We need the first gear after the motor in a small greased gearbox: driven by a worm, and driving the next gear at 2.5:1.

It turns at up to 500 rpm on a fixed 4 mm steel pin, between thrust faces at z 0 and z 13.5, measured along the pin.

The brass worm has one right-hand start, normal module 0.8 and a 6 mm pitch circle. Its axis crosses at z 10, 13.6 mm from the pin. The next gear has 35 straight teeth of module 0.8 with a profile shift of -0.3, from z 0.2 to 5, on an axis 19.6 mm away. Above it, on the same axis, turns a pinion 15.6 across that must not be touched.

Peak torque is about 0.33 N m, in both directions. Make 100,000 a year.

Acetal runs well on brass and steel with a little grease, so one piece can be worm wheel, pinion and bearing.

The worm's centre distance gives 26 teeth. Its lead angle, 7.7°, is the wheel's helix angle. The wheel is 6 wide, centred on the worm's axis, and its 22.6 tip circle passes the neighbouring pinion by 0.5.

The 2.5:1 step gives a pinion of 14 teeth. A shift of +0.3 avoids undercut at that count, and matches the mate's -0.3 so the centres stay at 19.6. At peak its teeth carry 0.33/0.0056 = 59 N.

The straight pinion is moulded to size. The wheel is moulded as a plain rim and its helical teeth are hobbed, so the mould opens with a straight pull. A groove 4 deep in the top keeps the moulded blank from being one thick disc. It leaves a 2 mm web and, under the cut teeth, a rim of about 2.

The bore is 4.2, for free running.

The part in FreeCAD (millimetres):

```python
"""Worm wheel. A right-hand helical wheel over a straight pinion. The brief's z 0, the lower thrust face, is z 33 here."""

import math
import FreeCAD as App
import Part
from FreeCAD import Vector


def polar(r, angle):
    return Vector(r * math.cos(math.radians(angle)), r * math.sin(math.radians(angle)), 0)


WORM_M = 0.8
WORM_D = 6
WORM_WHEEL_TEETH = 26
FIRST_M, FIRST_TEETH = 0.8, (14, 35)
SHIFT, BACKLASH, PRESSURE_ANGLE = 0.3, 0.14, 20  # the first two in modules
WORM_ANGLE = math.degrees(math.asin(WORM_M / WORM_D))  # the worm's lead angle and its wheel's helix
WORM_WHEEL_M = WORM_M / math.cos(math.radians(WORM_ANGLE))
AXLE_D = 4
AXLE_PLAY = 0.2
GEAR_Z = 33.2
GEAR_TOP = 46
WORM_WHEEL_FACE = 6


def gear_plan(module, teeth, shift=0):
    """An involute wheel with a tooth on +x; each flank is drawn as the arc through three points of its involute."""
    angle, pitch = math.radians(PRESSURE_ANGLE), module * teeth / 2
    base, tip, root = pitch * math.cos(angle), pitch + module * (1 + shift), pitch - module * (1.25 - shift)
    involute = lambda a: math.tan(a) - a
    half = lambda r: math.degrees((math.pi / 2 + 2 * shift * math.tan(angle) - BACKLASH) / teeth + involute(angle) - involute(math.acos(min(base / r, 1))))
    foot, step = max(base, root), 360 / teeth
    radii = (foot, 0.55 * foot + 0.45 * tip, tip)
    edges = []
    for a in (k * step for k in range(teeth)):
        edges.append(Part.Arc(*[polar(r, a - half(r)) for r in radii]).toShape())
        edges.append(Part.makeLine(polar(tip, a - half(tip)), polar(tip, a + half(tip))))
        edges.append(Part.Arc(*[polar(r, a + half(r)) for r in reversed(radii)]).toShape())
        edges.append(Part.Arc(polar(foot, a + half(foot)), polar(root - 0.05 * module * (foot == root), a + step / 2), polar(foot, a + step - half(foot))).toShape())
    return Part.Wire(edges)


wheel_z = GEAR_TOP - WORM_WHEEL_FACE
twist = math.degrees(WORM_WHEEL_FACE * math.tan(math.radians(WORM_ANGLE)) / (WORM_WHEEL_M * WORM_WHEEL_TEETH / 2))
foot = gear_plan(WORM_WHEEL_M, WORM_WHEEL_TEETH)
foot.rotate(Vector(0, 0, 0), Vector(0, 0, 1), -twist / 2)

# The helical wheel: a straight sweep that a helix turns
spine = Part.Wire([Part.makeLine(Vector(0, 0, 0), Vector(0, 0, WORM_WHEEL_FACE))])
helix = Part.makeHelix(360 / twist * WORM_WHEEL_FACE, WORM_WHEEL_FACE, 1)
sweep = Part.BRepOffsetAPI.MakePipeShell(spine)
sweep.setAuxiliarySpine(helix, True, 0)
sweep.add(foot)
sweep.build()
sweep.makeSolid()
wheel = sweep.shape()
wheel.translate(Vector(0, 0, wheel_z))

# The straight pinion
pinion = Part.Face(gear_plan(FIRST_M, FIRST_TEETH[0], SHIFT)).extrude(Vector(0, 0, wheel_z - GEAR_Z))
pinion.translate(Vector(0, 0, GEAR_Z))
wheel = wheel.fuse(pinion).removeSplitter()

# The recess in the top face
recess_foot = Vector(0, 0, wheel_z + 2)
recess_h = GEAR_TOP - wheel_z - 2
recess = Part.makeCone(7.2, 7.4, recess_h, recess_foot).cut(Part.makeCone(3.8, 3.6, recess_h, recess_foot))
wheel = wheel.cut(recess)

# The upper thrust face and the axle's bore
wheel = wheel.fuse(Part.makeCylinder(7 / 2, 0.2, Vector(0, 0, GEAR_TOP))).removeSplitter()
wheel = wheel.cut(Part.makeCylinder((AXLE_D + AXLE_PLAY) / 2, GEAR_TOP + 0.2 - GEAR_Z, Vector(0, 0, GEAR_Z)))

result = wheel.removeSplitter()
Part.show(result)
```
